Cylinder, frame and mount of a small air gripper. Datum: centre of the rear face; Z forward, X along finger travel, Y through the thickness.

- Piston: 20 mm, front stop at Z 29.5; 12 mm rod with a 12 x 16 x 2.8 seal.
- Rear closure: 21 mm cap on a 21 x 1 retaining ring, behind a 21 H9 x 3 centring recess.
- Two 5 mm thick levers on 4 mm shafts at X ±13, Z 43.
- Finger guide, 50 x 27.6, seated at Z 52.8: M3 at (±18, ±10.7), 2.5 mm pins at (6, -10) and (-6, 10).
- Rubber cover gripped from Z 45.
- Customer's M5 mounts: rear (16, 9) and (-16, -9), 4 H9 dowel (16.8, -8.7); broad faces X ±15, Z 29; one narrow face Y ±9.3, Z 35. M5 ports opposite.
- 4 mm round magnetic switches on the broad faces.
- 0.7 MPa air; dust and coolant.
- 12,000 a year.

Bore, pivots and guide seat have to agree, so one block carries them all. It must be non-magnetic for the switches and hard in the bore. 6063-T6, hard anodised, gives both. A T-shaped extrusion sawn across its thickness already has the 42 mm body and 50 mm flange, and machining finishes all six faces.

The switch grooves are 4.2 mm round and pass 0.93 mm from the pressurised end of the cap's recess: 0.7 x 10.5/0.93 = 8 MPa. At the ring groove 0.45 mm is left, outside the pressure.

The bore is cut from the rear. A 20° cone joins the 21 mm recess to it, so the piston seal isn't cut going in. A 5.2 mm slot from the front takes the levers and stops at Z 36.5, 1.8 mm short of the rod seal's groove. Shaft holes run right through, and M3 set screws from the front lock the shafts. A groove 2 mm wide and 0.8 mm deep round the flange holds the cover.

CAD program (build123d, mm):

```python
"""Body."""

import math
from build123d import *

M5 = (5, 0.8, 4.2, 5.7)
M3 = (3, 0.5, 2.5, 3.4)
DRILL_ANGLE = 118
LEAD_IN = 0.3
REAM_STOCK, REAM_RUN_OUT = 0.2, 0.6
ANODISE_ROOM = 0.03  # recess, locating hole and shaft holes are cut this much over; the coat takes it back
PIN_PRESS = 0.01
BODY_W, BODY_T, BODY_L = 42, 27.6, 52.8
FLANGE_W, FLANGE_Z, FLANGE_ROOT_R = 50, 43.8, 0.5
EDGE_CHAMFER, EDGE_CHAMFER_END = 0.5, 40.5
BEAD_Z, BEAD_W, BEAD_DEPTH, BEAD_R = 45.6, 2, 0.8, 1.5  # groove for the cover's bead
SWITCH_X, SWITCH_L, SWITCH_MOUTH = 7, 34, 3.2
SWITCH_D, SWITCH_SINK = 4.2, 2.2  # round groove for 4 mm cylinder switches
SWITCH_END_DEPTH, SWITCH_END_R = 4.1, 1.25
SWITCH_DRILLED = 32  # the round part is drilled from the rear and stops short of the rounded end
TAP_LEAD = 1.5 * M5[1]  # the mounts take 10 of screw, and 8 in the narrow face
FACE_HOLE_X, FACE_HOLE_Z, FACE_THREAD, FACE_CORE = 15, 29, 10 + TAP_LEAD, 4.3  # M5 from both sides, or M4 bolts through
SIDE_HOLE_Y, SIDE_HOLE_Z, SIDE_THREAD, SIDE_DRILLED = 9.3, 35, 8 + TAP_LEAD, 10.5
REAR_HOLES, REAR_THREAD, REAR_DRILLED = [(16, 9), (-16, -9)], 10 + TAP_LEAD, 12.5
LOCATOR_AT, LOCATOR_D, LOCATOR_DEPTH = (16.8, -8.7), 4, 4  # locating hole, 4 H9
RECESS_D, RECESS_DEPTH = 21, 3  # centring recess, 21 H9
OPEN_PORT, CLOSE_PORT = (7.5, 10), (-7.5, 23)  # Y and Z of the M5 air ports
PORT_THREAD, PORT_DRILLED = 5, 7
ORIFICE_D, ORIFICE_DEPTH = 1.5, 16
BORE_D, BORE_FLOOR, ROD_D = 20, 29.5, 12
RING_GROOVE_D = 22
RING_GROOVE_W = 1.1
RING_GROOVE_END = RECESS_DEPTH + RING_GROOVE_W
RAMP_L, RAMP_RISE = 0.7, 0.4  # lead-ins for the cap's gasket, at the recess's mouth and out of the ring groove
CONE_Z, CONE_ANGLE = 8.1, 20  # a cone from the recess's full diameter leads the piston seal into the bore
CONE_SLOPE = math.tan(math.radians(CONE_ANGLE))
CONE_END = CONE_Z + (RECESS_D + ANODISE_ROOM - BORE_D) / 2 / CONE_SLOPE
ROD_SEAL_Z = 31.5
ROD_SEAL_D = 16
ROD_SEAL_GROOVE_W = 3.2
PIVOT_X, PIVOT_Z, SHAFT_D = 13, 43, 4
LEVER_HUB_R = 3.8
SLOT_L, SLOT_W, SLOT_FLOOR, SLOT_FLOOR_L = 38.2, 5.2, 36.5, 27.2
HUB_SEAT = PIVOT_Z - LEVER_HUB_R - 0.4  # a step in each end of the slot holds the lever's hub within reach of its shaft's lead-in
SHAFT_HOLE_EDGE = 0.1
SET_SCREW_Y = 7
SET_SCREW_THREAD = 8.8
SET_SCREW_DRILLED = 10.3
SET_SCREWS = [(PIVOT_X, SET_SCREW_Y), (-PIVOT_X, -SET_SCREW_Y)]
BOLT_X = 18
BOLT_Y = 10.7
BOLT_THREAD, BOLT_DRILLED = 6.5, 8.5
BOLTS = [(sx * BOLT_X, sy * BOLT_Y) for sx in (1, -1) for sy in (1, -1)]
PIN_D = 2.5
PIN_SUNK = 5
PIN_X = 6
PIN_Y = 10
PINS = [(PIN_X, -PIN_Y), (-PIN_X, PIN_Y)]
UP = (Align.CENTER, Align.CENTER, Align.MIN)


def drill_point(d):
    return d / 2 / math.tan(math.radians(DRILL_ANGLE / 2))


def turned(outline):
    """A solid of revolution about Z through points (radius, z)."""
    with BuildPart() as solid:
        with BuildSketch(Plane.XZ):
            Polygon(*outline, align=None)
        revolve(axis=Axis.Z)
    return solid.part


def tapped_hole(thread, depth, drilled, core=None):
    """The room of a countersunk thread and its core hole, going down from z = 0."""
    d, _, tap_drill, sink = thread
    core = core or tap_drill
    return turned([(0, 0), (sink / 2, 0), (d / 2, (d - sink) / 2), (d / 2, -depth), (core / 2, -depth),
                   (core / 2, -drilled), (0, -drilled - drill_point(core))])


def plain_hole(d, depth, lead_in=LEAD_IN):
    """The room of a flat-bottomed hole with a lead-in, going down from z = 0."""
    return turned([(0, 0), (d / 2 + lead_in, 0), (d / 2, -lead_in), (d / 2, -depth), (0, -depth)])


def reamed_hole(d, depth):
    """The room of a blind reamed hole with its lead-in and the drill's point, going down from z = 0."""
    core, drilled = round(d - REAM_STOCK, 1), depth + REAM_RUN_OUT
    return turned([(0, 0), (d / 2 + LEAD_IN, 0), (d / 2, -LEAD_IN), (d / 2, -depth), (core / 2, -depth), (core / 2, -drilled),
                   (0, -drilled - drill_point(core))])


def facing(normal, *points):
    """Places on a face that looks along normal."""
    return Locations(*[Plane(origin=p, z_dir=normal).location for p in points])


def chamfer_run(depth, half_width, end):
    """The room of a 45 degree cut along Z, from the rear to a round run-out, in a face at y = 0 that looks along +Y."""
    with BuildPart() as cut:
        with BuildSketch(Plane.XZ):
            with Locations((0, end / 2 - BODY_T / 2)):
                SlotCenterToCenter(end + BODY_T, 2 * half_width, rotation=90)
        extrude(amount=depth, taper=45)
    return cut.part


def switch_groove():
    """The room of one switch groove, in a face at y = 0 that looks along +Y."""
    with BuildPart() as groove:
        with BuildSketch(Plane.XZ):
            SlotOverall(2 * SWITCH_L, SWITCH_MOUTH, rotation=90)
        extrude(amount=SWITCH_END_DEPTH)
        fillet(groove.faces().sort_by(Axis.Y)[0].edges(), SWITCH_END_R)
        with Locations((0, -SWITCH_SINK, 0)):
            Cylinder(SWITCH_D / 2, SWITCH_DRILLED, rotation=(0, 0, 90), align=UP)
        add(chamfer_run(2 * LEAD_IN, SWITCH_MOUTH / 2 + LEAD_IN, SWITCH_L - SWITCH_MOUTH / 2))
    return groove.part


side, face = BODY_W / 2, BODY_T / 2
with BuildPart() as body:
    Box(BODY_W, BODY_T, FLANGE_Z, align=UP)
    chamfer(body.faces().sort_by(Axis.Z)[0].edges(), LEAD_IN)
    with BuildSketch(Plane.XY.offset(FLANGE_Z)) as flange:
        Rectangle(FLANGE_W, BODY_T)
        chamfer(flange.vertices(), EDGE_CHAMFER)
    extrude(amount=BODY_L - FLANGE_Z)
    fillet([e for e in body.edges().filter_by(Axis.Y) if abs(e.center().Z - FLANGE_Z) < 0.01 and abs(e.center().X) < side + 0.01], FLANGE_ROOT_R)
    with BuildSketch(Plane.XY.offset(BEAD_Z)):
        Rectangle(FLANGE_W + 2, BODY_T + 2)
        RectangleRounded(FLANGE_W - 2 * BEAD_DEPTH, BODY_T - 2 * BEAD_DEPTH, BEAD_R, mode=Mode.SUBTRACT)
    extrude(amount=BEAD_W, mode=Mode.SUBTRACT)

    # Long edges, the flange's rear edges and switch grooves, alike on both broad faces
    faces = [Rot(0, 0, turn) * Pos(0, face, 0) for turn in (0, 180)]
    with Locations(*[place * Pos(s * (side + EDGE_CHAMFER), 0, 0) for place in faces for s in (1, -1)]):
        add(chamfer_run(1.5 * EDGE_CHAMFER, 2 * EDGE_CHAMFER, EDGE_CHAMFER_END), mode=Mode.SUBTRACT)
    with Locations(*[place * Pos(s * FLANGE_W / 2, 0, FLANGE_Z - EDGE_CHAMFER) * Rot(0, -s * 90, 0) for place in faces for s in (1, -1)]):
        add(chamfer_run(1.8 * EDGE_CHAMFER, 2 * EDGE_CHAMFER, FLANGE_W / 2 - side - 2 * EDGE_CHAMFER), mode=Mode.SUBTRACT)
    with Locations(*[place * Pos(s * SWITCH_X, 0, 0) for place in faces for s in (1, -1)]):
        add(switch_groove(), mode=Mode.SUBTRACT)

    # Recess, ring groove, cap seat, cone, bore, rod seal groove and rod hole
    recess, bore, rod, seal_end = (RECESS_D + ANODISE_ROOM) / 2, BORE_D / 2, ROD_D / 2, ROD_SEAL_Z + ROD_SEAL_GROOVE_W
    add(turned([(0, 0), (recess + RAMP_RISE, 0), (recess, RAMP_L), (recess, RECESS_DEPTH), (RING_GROOVE_D / 2, RECESS_DEPTH),
                (RING_GROOVE_D / 2, RING_GROOVE_END), (recess + RAMP_RISE, RING_GROOVE_END), (recess, RING_GROOVE_END + RAMP_L), (recess, CONE_Z),
                (bore, CONE_END), (bore, BORE_FLOOR), (rod + LEAD_IN, BORE_FLOOR), (rod, BORE_FLOOR + LEAD_IN), (rod, ROD_SEAL_Z),
                (ROD_SEAL_D / 2, ROD_SEAL_Z), (ROD_SEAL_D / 2, seal_end), (rod, seal_end), (rod, BODY_L - LEAD_IN), (rod + LEAD_IN, BODY_L),
                (0, BODY_L)]), mode=Mode.SUBTRACT)

    # Lever slot, shaft holes and the broad faces' mounting holes
    with BuildSketch(Plane.XY.offset(BODY_L)):
        SlotOverall(SLOT_L, SLOT_W)
    extrude(amount=HUB_SEAT - BODY_L, mode=Mode.SUBTRACT)
    with BuildSketch(Plane.XY.offset(HUB_SEAT)):
        SlotOverall(SLOT_FLOOR_L, SLOT_W)
    extrude(amount=SLOT_FLOOR - HUB_SEAT, mode=Mode.SUBTRACT)
    with BuildSketch(Plane.XY.offset(BODY_L)):
        SlotOverall(SLOT_L + 2 * LEAD_IN, SLOT_W + 2 * LEAD_IN)
    extrude(amount=-2 * LEAD_IN, taper=45, mode=Mode.SUBTRACT)
    for s in (1, -1):
        with facing((0, s, 0), (PIVOT_X, s * face, PIVOT_Z), (-PIVOT_X, s * face, PIVOT_Z)):
            add(plain_hole(SHAFT_D + ANODISE_ROOM, face, SHAFT_HOLE_EDGE), mode=Mode.SUBTRACT)
        with facing((0, s, 0), (FACE_HOLE_X, s * face, FACE_HOLE_Z), (-FACE_HOLE_X, s * face, FACE_HOLE_Z)):
            add(tapped_hole(M5, FACE_THREAD, face + 1, FACE_CORE), mode=Mode.SUBTRACT)

    # Narrow faces: mounting threads on one, air ports on the other
    with facing((1, 0, 0), (side, SIDE_HOLE_Y, SIDE_HOLE_Z), (side, -SIDE_HOLE_Y, SIDE_HOLE_Z)):
        add(tapped_hole(M5, SIDE_THREAD, SIDE_DRILLED), mode=Mode.SUBTRACT)
    with facing((-1, 0, 0), (-side, *OPEN_PORT), (-side, *CLOSE_PORT)):
        add(tapped_hole(M5, PORT_THREAD, PORT_DRILLED), mode=Mode.SUBTRACT)
        Cylinder(ORIFICE_D / 2, 2 * ORIFICE_DEPTH, mode=Mode.SUBTRACT)

    # Rear face
    with facing((0, 0, -1), *[(x, y, 0) for x, y in REAR_HOLES]):
        add(tapped_hole(M5, REAR_THREAD, REAR_DRILLED), mode=Mode.SUBTRACT)
    with facing((0, 0, -1), (*LOCATOR_AT, 0)):
        add(reamed_hole(LOCATOR_D + ANODISE_ROOM, LOCATOR_DEPTH), mode=Mode.SUBTRACT)

    # Front face: guide bolts, pins and the shafts' set screws
    with Locations(*[(x, y, BODY_L) for x, y in BOLTS]):
        add(tapped_hole(M3, BOLT_THREAD, BOLT_DRILLED), mode=Mode.SUBTRACT)
    with Locations(*[(x, y, BODY_L) for x, y in PINS]):
        add(reamed_hole(PIN_D - PIN_PRESS, PIN_SUNK), mode=Mode.SUBTRACT)
    with Locations(*[(x, y, BODY_L) for x, y in SET_SCREWS]):
        add(tapped_hole(M3, SET_SCREW_THREAD, SET_SCREW_DRILLED), mode=Mode.SUBTRACT)

result = body.part
```
